Between a robot's roll joint and its bend joint sits this housing, with the gears that drive the hand. Measure from the centre of the bend axis. The roll drive's face lies 221 mm back, with twelve M6 screws on Ø116. A swinging body of 68 mm radius turns ±123° and reaches 69 mm to the far side. On the near side, 78 mm out, its gearbox output stands still, held by six M8 screws on Ø78; peak torque is 560 Nm. Three bearing cartridges, with Ø62 pilots and four M4 screws on Ø72, seat 81 mm from their gears' centres. Two face the far side, on the bend axis and 140 mm behind it; the third faces the roll drive from that rear point. Spur gears up to Ø80 link the first two, in two layers that end 111 mm out, round a Ø12 pin midway. To set the zero of both joints, gauges span from the near side to the next part: for the roll joint from a Ø6 stud 208 mm back and 70 mm out, for the bend joint from one of six Ø6 holes on Ø114 round the bend axis. A small plate sits on the near cheek, 65 mm back, on two M4 screws 48 mm apart. Everything runs in grease, and 150 are built a year.

A fork with gear rooms in it has too many hollows to mill from solid at a fair price, so it is sand-cast in A356, aged to T6, and milled and bored at its seats.

The near cheek is 22 mm thick. Its six screw heads are sunk 12 mm, which leaves 10 mm of metal to clamp and keeps them inside the outline. A central Ø34 bore lets a separate piece centre the gearbox.

The spur gears go to the far side. There the wall, 10 mm thick beside the throat, carries two cartridges and the pin, and a trough from 81 to 113 mm holds both gear layers, with 2 mm to spare under a flat cover. Its rim takes eight M5 screws and two pins, so the gears can be fitted last.

The throat between the cheeks opens at the slope that ±123° needs, with 4 mm round the swinging body. Two M12 × 1.5 threads on top give the mitre gears' chamber a way in and a way out for grease.

CAD program (CadQuery, mm):

```python
"""Wrist housing."""

import math
import cadquery as cq

PITCH = {4: 0.7, 5: 0.8, 6: 1}
M8_CLEAR = 9
PORT_SIZE, PORT_PITCH = 12, 1.5  # a way for grease; its thread is that of a screw plug DIN 908 M12 x 1.5
SPOT_D = 22
ZERO_D, ZERO_DEPTH, ZERO_HEAD_D = 6, 6, 16


def spaced(count, first=0):
    return tuple(first + 360 * k / count for k in range(count))


def polar(r, angle):
    return r * math.cos(math.radians(angle)), r * math.sin(math.radians(angle))


def circle_of(pcd, angles):
    """The places of a circle of bolts."""
    return [polar(pcd / 2, a) for a in angles]


R5_HUB = 34
R5_OUT_BOLTS = circle_of(78, [a + side for a in spaced(3) for side in (-19, 19)])
GEAR_MODULE, SHAFT_TEETH, IDLER_TEETH = 2, 32, 38

WRIST_D = 144
WRIST_L = 221
NOSE_RADIUS = 68
CHEEK_NEAR = -100
THROAT_NEAR = -78
THROAT_FAR = 71
GEAR_FLOOR = 81
CHEEK_FAR = 113
CROSS_X, PITCH_LIMIT, CHAMBER_R = GEAR_MODULE * (SHAFT_TEETH + IDLER_TEETH), 123, 36
GEAR_CASE = [(0, 0, NOSE_RADIUS), (CROSS_X, 0, 62)]
GEAR_RIM = 17
COVER_SCREWS = [(-59, 0), (CROSS_X + 53, 0), *((x, side * z) for x, z in ((-10, 58), (70, 56), (150, 52)) for side in (-1, 1))]
COVER_PIN_D, COVER_PIN_SUNK = 4, 8
COVER_PINS = [(30, 56), (110, -53)]
WRIST_PLUG_YS = (-40, 40)
WRIST_PLUG_Z = 65
ZERO4_AT = (208, -70, 0)
ZERO5_HOLES = circle_of(114, range(150, 301, 30))
WRIST_BOLTS = circle_of(116, spaced(12, 15))
CAP_D, CAP_T, CHEEK_SINK, CHEEK_SINK_D = 40, 4, 12, 18
TAG_AT = (65, 0)
TAG_SCREWS = (-24, 24)
RIM_NOTCH = (10, 20, 3)
RIM_NOTCH_COUNT = 12
CARTRIDGE_STEP = 60
CARTRIDGE_PILOT = 62
CARTRIDGE_BOLTS = circle_of(72, spaced(4, 45))
SHAFT_BEARING_BORE = 12


def facing_y(x, y):
    """A workplane that looks along +y."""
    return cq.Workplane(cq.Plane((x, y, 0), (1, 0, 0), (0, 1, 0)))


WRIST_BACK = cq.Workplane(cq.Plane((WRIST_L, 0, 0), (0, 0, -1), (1, 0, 0)))
CARTRIDGES = {"input": WRIST_BACK, "cross": facing_y(CROSS_X, GEAR_FLOOR), "trunnion": facing_y(0, GEAR_FLOOR)}
CHEEK, COVER_SEAT = cq.Workplane("XZ", origin=(0, CHEEK_NEAR, 0)), facing_y(0, CHEEK_FAR)
IDLER_AT, WRIST_ZERO = facing_y(CROSS_X / 2, GEAR_FLOOR), cq.Workplane("XZ", origin=ZERO4_AT)
WRIST_PORTS = cq.Workplane("XY", origin=(CROSS_X, 0, WRIST_PLUG_Z))


def belt(circles, y, inset=0):
    """The outline at y that runs anticlockwise round circles (x, z, radius); a negative radius is a hollow."""
    circles = [(u, v, r - inset) for u, v, r in circles]
    pairs = list(zip(circles, [*circles[1:], circles[0]]))
    normals = [math.atan2(b[1] - a[1], b[0] - a[0]) - math.acos((a[2] - b[2]) / math.dist(a[:2], b[:2])) for a, b in pairs]

    def on(c, angle):
        return c[0] + c[2] * math.cos(angle), c[1] + c[2] * math.sin(angle)

    outline = cq.Workplane("XZ", origin=(0, y, 0)).moveTo(*on(circles[0], normals[-1]))
    for k, (a, b) in enumerate(pairs):
        turn = (normals[k] - normals[k - 1]) % math.tau - (math.tau if a[2] < 0 else 0)
        outline = outline.threePointArc(on(a, normals[k - 1] + turn / 2), on(a, normals[k])).lineTo(*on(b, normals[k]))
    return outline.close()


def along_y(circles, levels):
    """An outline in x and z, lofted through (y, inset) levels."""
    return cq.Workplane(obj=cq.Solid.makeLoft([belt(circles, y, inset).val() for y, inset in levels], True))


def tapped(body, seat, places, size, depth):
    """Blind threads at their major diameter, each ending in its tap drill's hole."""
    end = depth + math.ceil(2 * PITCH[size])
    return body.copyWorkplane(seat).pushPoints(places).cboreHole(size - PITCH[size], size, depth, end)


def reamed(body, seat, places, d, depth):
    """Blind holes for dowels; the drill goes 1 deeper than the reamer."""
    return body.copyWorkplane(seat).pushPoints(places).cboreHole(d - 0.3, d, depth, depth + 1)


def wrist_throat():
    """The room in which the swinging body goes through its range."""
    slope, clear, tip_r = math.radians(180 - PITCH_LIMIT), NOSE_RADIUS + 4, 40
    tip = (clear + tip_r) / math.sin(slope)
    far = (clear - 10 + 100 * math.cos(slope)) / math.sin(slope)
    circles = [(-90, -100, 10), (far, -100, 10), (tip, 0, -tip_r), (far, 100, 10), (-90, 100, 10)]
    return belt(circles, THROAT_NEAR).extrude(THROAT_NEAR - THROAT_FAR)


def wrist_outside():
    side = [(0, 0, NOSE_RADIUS), (WRIST_L + 40, 0, WRIST_D / 2 + 1.5)]
    envelope = (
        cq.Workplane("XZ")
        .polyline([(-80, 0), (-80, -130), (80, -130), (138, -104), (205, -WRIST_D / 2 - 2), (WRIST_L, -WRIST_D / 2), (WRIST_L, 0)])
        .close()
        .revolve(360, (0, 0, 0), (1, 0, 0))
    )
    return (
        along_y(side, [(CHEEK_NEAR, 7), (CHEEK_NEAR + 6, 2), (0, 0), (GEAR_FLOOR - 3, 1.6)])
        .intersect(envelope)
        .union(along_y(GEAR_CASE, [(10, 1.9), (CHEEK_FAR, 4)]))
    )


def wrist_room():
    """The chamber of the nested mitre gears"""
    cross = cq.Workplane("XZ", origin=(CROSS_X, -64, 0)).circle(CHAMBER_R).extrude(-64 - CARTRIDGE_STEP)
    return cross.union(cq.Workplane("YZ", origin=(CROSS_X, 0, 0)).circle(CHAMBER_R - 1).extrude(CARTRIDGE_STEP))


body = (
    wrist_outside()
    .cut(wrist_throat())
    .cut(wrist_room())
    .cut(belt(GEAR_CASE, GEAR_FLOOR, GEAR_RIM).extrude(GEAR_FLOOR - CHEEK_FAR - 1))
)

for name, seat in CARTRIDGES.items():
    body = body.copyWorkplane(seat).cskHole(CARTRIDGE_PILOT, CARTRIDGE_PILOT + 1, 90, GEAR_FLOOR - CARTRIDGE_STEP + 1)
    if name == "trunnion":
        body = body.copyWorkplane(seat).pushPoints(CARTRIDGE_BOLTS).hole(4, GEAR_FLOOR - THROAT_FAR)
    else:
        body = tapped(body, seat, CARTRIDGE_BOLTS, 4, GEAR_FLOOR - THROAT_FAR)
body = body.copyWorkplane(IDLER_AT).hole(SHAFT_BEARING_BORE, GEAR_FLOOR - THROAT_FAR)

body = tapped(body, COVER_SEAT, COVER_SCREWS, 5, 12)
body = reamed(body, COVER_SEAT, COVER_PINS, COVER_PIN_D, COVER_PIN_SUNK)

body = tapped(body, WRIST_BACK, WRIST_BOLTS, 6, 13)
notch = cq.Workplane("XY").box(RIM_NOTCH[0], RIM_NOTCH[1], 2 * RIM_NOTCH[2]).edges("|Z").fillet(4).val()
body = (
    body.copyWorkplane(WRIST_BACK)
    .polarArray(WRIST_D / 2 + 1, 0, 360, RIM_NOTCH_COUNT)
    .cutEach(lambda loc: notch.moved(loc), True)
)

body = (
    body.copyWorkplane(CHEEK)
    .pushPoints(R5_OUT_BOLTS)
    .cboreHole(M8_CLEAR, CHEEK_SINK_D, CHEEK_SINK, THROAT_NEAR - CHEEK_NEAR)
    .pushPoints([(0, 0)])
    .cboreHole(R5_HUB, CAP_D + 1, CAP_T, THROAT_NEAR - CHEEK_NEAR)
)
body = tapped(body, CHEEK, [(TAG_AT[0], TAG_AT[1] + y) for y in TAG_SCREWS], 4, 9)

plugs = [(0, y) for y in WRIST_PLUG_YS]
body = (
    body.copyWorkplane(WRIST_PORTS)
    .pushPoints(plugs)
    .circle(SPOT_D / 2)
    .cutBlind(10)
    .pushPoints(plugs)
    .cboreHole(PORT_SIZE - PORT_PITCH, PORT_SIZE, PORT_SIZE + 2, WRIST_PLUG_Z - CHAMBER_R + 1)
)

body = body.copyWorkplane(WRIST_ZERO).circle(ZERO_HEAD_D / 2 + 1).cutBlind(10)
body = reamed(body, WRIST_ZERO, [(0, 0)], ZERO_D, ZERO_DEPTH)
body = reamed(body, CHEEK, ZERO5_HOLES, ZERO_D, ZERO_DEPTH)

result = body
```
